A flat lid closes the service opening in a robot's hollow arm, and this part seals it. The opening's centre is the datum.
- The opening is 116 mm across, in a milled flat seat of 152 mm.
- The lid is a plain disc of 150 mm, held by six M4 screws on a 134 mm circle.
- It is opened when the cables or an earth connection need attention, perhaps a few times in the arm's life, and must seal again afterwards.
- Dust and splashes to IP54; some grease on the fitter's hands.
- 400 a year.

The lid comes off now and then, so a loose gasket is better than sealant, which would have to be scraped away each time. NBR stands grease, and 1 mm is enough between a milled seat and a flat lid; the screws squeeze it to 0.8 mm.

The outside matches the lid at 150 mm. The inside is 118 mm, 1 mm back from the opening's edge all round, so no rubber hangs into the way of the cables.

That leaves a ring 16 mm wide. The six 4.5 mm holes sit in its middle, with 5.75 mm of rubber on either side, so neither web is the weak one. It is laser cut, with no tool to pay for.

The part in CadQuery (millimetres):

```python
"""Hatch gasket."""

import cadquery as cq

CLEAR = {3: 3.4, 4: 4.5, 5: 5.5, 6: 6.6, 8: 9, 10: 11, 12: 13.5}

GASKET_T = 1
HATCH_D = 150
HATCH_HOLE = 116

# A gasket's holes, for the screws' shanks
screws = cq.Workplane("XY").polarArray(134 / 2, 0, 360, 6).circle(CLEAR[4] / 2).extrude(GASKET_T)

gasket = (
    cq.Workplane("XY")
    .circle(HATCH_D / 2)
    .circle(HATCH_HOLE / 2 + 1)
    .extrude(GASKET_T)
    .cut(screws)
)

result = gasket
```
